Behind the seat of a toy racing car, a post on each side carries a roll bar. Please design that bar as a general right-angle piece of the building kit.

The post's top is flat, with one peg standing up from it: 3.3 mm long, 4.2 mm on the stem, 4.48 mm over two gripping pads. From that peg the bar runs level to the rear. It turns down with its inner face 18.7 mm behind the peg and offers two more rows of peg positions on the part that hangs down. Those rows lie 4.7 and 11.7 mm below the post's top.

Both legs take pegs on a 7 mm grid, two abreast, from inside or outside. Each leg is 4.6 mm thick, to match the kit's flat plates. Nothing else limits its room. Loads are those of small hands, plus drops. 40,000 a year.

The peg 18.7 mm from the bend falls on the third hole of the level leg, since the first lies 4.7 mm from the inner face. So the level leg has three rows and the hanging one two, each two holes wide. That gives legs of 22.15 and 15.15 mm and a width of 13.9 mm.

ABS is moulded with the parting across the width. The holes of the two legs point in different directions, so each leg has its own slide, drawn outward. For that reason the 4.4 mm holes are countersunk on the outer face only. On the inner face a peg has to find a plain edge.

The bend has no holes to thin it. Two hollows, 4.6 mm wide, cut into its outer round and bring 4.6 mm of plastic down to about 2.5 mm, so it doesn't cool last and sink. Diamond cores do the same between the holes.

On the car one peg holds each bar, so a child can swivel it. The drawback is that it can be knocked askew.

The part in build123d (millimetres):

```python
"""Narrow corner. The origin lies on the bend's inner edge, in the middle of the width. On the car x points forward along the level leg
and y down the hanging one: the post's top is y = 0, and its peg stands at x = 18.7."""

from functools import cache
from build123d import *

PITCH = 7
HOLE = 4.4  # takes a peg tight and a shaft free
HOLE_MOUTH = 0.4  # countersink at 45 degrees: leads a peg in, and seats a joining pin's collar
MARGIN = 4.7  # from a block's last hole to its edge
THIN = 2 * PITCH - 2 * MARGIN  # a thin plate and two margins make two pitches
THIN_GAP = 0.1  # between thin plates that lie side by side
DIAMOND = 1.9  # cores between the holes of a thin plate
DRAFT = 1
SCOOP_WIDTH, SCOOP_WALL = 4.6, 2.4  # hollows on the round of a white corner
X, Y, Z = Vector(1, 0, 0), Vector(0, 1, 0), Vector(0, 0, 1)


def row(count):
    return [(i - (count - 1) / 2) * PITCH for i in range(count)]


def grid(nx, ny):
    return [(x, y) for x in row(nx) for y in row(ny)]


def turned(profile):
    """A body of revolution about z from its (radius, z) outline."""
    with BuildPart() as body:
        with BuildSketch(Plane.XZ):
            Polygon(*profile, align=None)
        revolve(axis=Axis.Z)
    return body.part


def drafted(section, root, tip, angle=DRAFT):
    """A prism of a sketch on z = 0, from the height root to the height tip, toward which it narrows."""
    neutral = Plane((0, 0, root), z_dir=Z * (tip - root))
    with BuildPart() as prism:
        extrude(section.moved(Pos(0, 0, root)), amount=abs(tip - root), dir=neutral.z_dir)
        draft(prism.faces().filter_by(Plane.XY, reverse=True), neutral, angle)
    return prism.part


def both_ways(section, height):
    """About z = 0, where the mould parts."""
    return [drafted(section, 0, side * height / 2) for side in (1, -1)]


@cache
def hole_core(depth, outside=0.0):
    """A hole along z with its mouth on z = 0; the core begins so far outside."""
    r, mouth = HOLE / 2, HOLE / 2 + HOLE_MOUTH
    shank = [(0, -outside), (mouth, -outside)] if outside else [(0, 0)]
    return turned([*shank, (mouth, 0), (r, HOLE_MOUTH), (r, depth), (0, depth)]).solid()


def diamonds(nx, ny):
    with BuildSketch() as cores, GridLocations(PITCH, PITCH, nx - 1, ny - 1):
        Rectangle(DIAMOND, DIAMOND, rotation=45)
    return cores.sketch


CORNERS = {"narrow corner": (2, 3, 2), "wide corner": (3, 2, 2)}  # holes across, along x, along y


def corner_holes(kind):
    """The cores through the leg along x and through the leg along y, each from far outside. They countersink the outer mouths only"""
    across, *legs = CORNERS[kind]
    planes = (Plane((MARGIN + (legs[0] - 1) * PITCH / 2, -THIN, 0), X, Y), Plane((-THIN, MARGIN + (legs[1] - 1) * PITCH / 2, 0), Y, X))
    return [[plane * hole_core(THIN + 1, THIN - 1).moved(Pos(x, y)) for x, y in grid(count, across)]
            + [Solid.extrude(plane.offset(1 - THIN) * face, plane.z_dir * 2 * THIN) for face in diamonds(count, across).faces()] for plane, count in zip(planes, legs)]


kind = "narrow corner"

across, *legs = CORNERS[kind]
a, b = (MARGIN + (count - 0.5) * PITCH - THIN_GAP / 2 for count in legs)
holes = corner_holes(kind)
with BuildSketch() as section:
    Polygon((0, 0), (0, b), (-THIN, b), (-THIN, -THIN), (a, -THIN), (a, 0), align=None)
    fillet(section.vertices().sort_by_distance((-THIN, -THIN, 0))[0], THIN)
with BuildPart() as part:
    add(both_ways(section.sketch, across * PITCH - THIN_GAP))
    with BuildSketch(*[Plane.XY.offset(z - SCOOP_WIDTH / 2) for z in row(across)]):
        with Locations((0.8, 0.8)):
            Rectangle(2 * THIN, 2 * THIN, align=Align.MAX)
            Circle(SCOOP_WALL + 1.2, mode=Mode.SUBTRACT)
    extrude(amount=SCOOP_WIDTH, mode=Mode.SUBTRACT)
    add(holes[0] + holes[1], mode=Mode.SUBTRACT)

result = part.part
```
